When a pipe crawler jams, it is dragged out backwards by a line shackled to its tail. This part joins the shackle to the hull. Datum: the thread's axis at the flat tail face.

- Hull: aluminium, with an M6 thread 16.5 mm deep.
- Shackle: 11 mm jaw, M5 pin lying level across the crawler, eyes 10 mm in diameter. The inside of its bow is 22.5 mm from the pin's axis.
- Pull: 490 N, from straight astern to 30° upward. The shackle must swing freely to follow it.
- An electrical plug 25 mm above the axis, 9 mm thick at its end, reaches 43 mm astern. The line must not lever on it. The line's hook has a round end 30 mm across, of 6 mm wire.
- A 10 mm sealing washer sits 12 mm to one side and 11 mm up.
- Sewage; 300 a year.

The upward pull governs: 245 N across the post and 424 N along it. The pin hole stands 32 mm out, which puts the inside of the bow at 54.5 mm, past the plug's end at 43 mm, and leaves 2 mm between hook and plug at 30°. With the hole at 27.5 mm the bow would still pass the plug's end, but above about 25° the hook would touch the plug: at 30° its round end would run 2.3 mm into the plug's lower edge. The extra 4.5 mm adds as much to the crawler's length.

The pull would bend a bare stud, so a 20 mm shoulder bears on the tail and still clears the washer. Prying about its edge, the stud carries 245 × 32 / 9.7 + 424 = 1,230 N. At the 4.6 mm relief behind the thread this is 74 MPa, well within 303 stainless. But 303 holds sulphur for easy turning and pits in sewage, worst in the wet gap round the stud, so the bar must be 316, which is as strong.

The post is turned from bar, with 12 mm of thread beyond the relief. It narrows to 14 mm, and two milled flats leave a 10 mm lug with 0.5 mm each side in the jaw. The flats run down to 25.5 mm, so the eyes swing clear of the neck.

The thread alone doesn't bring the pin level when the shoulder pulls up tight: it can stop up to half a turn short. Each post is therefore tried in its hull and its shoulder faced to suit, by 1 mm for a whole turn and so 0.5 mm at most, and the edge broken again. That takes as much off the reach, which still leaves about 1.5 mm between hook and plug. The post then stays with that hull.

CAD program (build123d, mm):

```python
"""Tow post. The shoulder lies on z = 0, and the shackle's pin along x."""

from build123d import *

CLEAR = {2.5: 2.9, 3: 3.4, 4: 4.5, 5: 5.5}  # clearance holes
LEAD = 0.3  # lead-in chamfers and broken edges
POST_D, POST_BASE_L, POST_NECK_D, POST_L, POST_TIP = 20, 17, 14, 38.5, 2
STUD_L, STUD_RELIEF_D, STUD_RELIEF_L = 14, 4.6, 2  # M6; the shoulder is faced in fitting, by 0.5 at most, to level the pin
LUG_W, LUG_L, LUG_HOLE_AT = 10, 13, 32  # its flats take a 10 mm spanner; the hole stands far enough out to keep the hook off the plug
BASE = (Align.CENTER, Align.CENTER, Align.MIN)
UNDER = (Align.CENTER, Align.CENTER, Align.MAX)


def bore(d, depth):
    """A hole that goes down from each current location."""
    Cylinder(d / 2, depth, align=UNDER, mode=Mode.SUBTRACT)


def sunk(d, mouth):
    """A 90 degree countersink on a hole."""
    Cone(d / 2, mouth / 2, (mouth - d) / 2, align=UNDER, mode=Mode.SUBTRACT)


def shank(d, length):
    Cylinder(d / 2, length - 0.12 * d, align=UNDER)
    with Locations((0, 0, -length)):
        Cone(0.38 * d, d / 2, 0.12 * d, align=BASE)


with BuildPart() as post:
    Cylinder(POST_NECK_D / 2, POST_L, align=BASE)
    chamfer(post.edges().group_by(Axis.Z)[-1], POST_TIP)
    Cylinder(POST_D / 2, POST_BASE_L, align=BASE)
    chamfer(post.edges().group_by(Axis.Z)[0], LEAD)
    with Locations((0, 0, POST_BASE_L)):
        Cone(POST_D / 2, POST_NECK_D / 2, (POST_D - POST_NECK_D) / 2, align=BASE)
    Cylinder(STUD_RELIEF_D / 2, STUD_RELIEF_L, align=UNDER)
    with Locations((0, 0, -STUD_RELIEF_L)):
        shank(6, STUD_L - STUD_RELIEF_L)
    with Locations((0, 0, POST_L)), GridLocations(LUG_W + POST_D, 0, 2, 1):
        Box(POST_D, POST_D, LUG_L, align=UNDER, mode=Mode.SUBTRACT)
    with Locations(*[Plane((s * LUG_W / 2, 0, LUG_HOLE_AT), z_dir=(s, 0, 0)) for s in (-1, 1)]):
        bore(CLEAR[5], LUG_W)
        sunk(CLEAR[5], CLEAR[5] + 2 * LEAD)

result = post.part
```
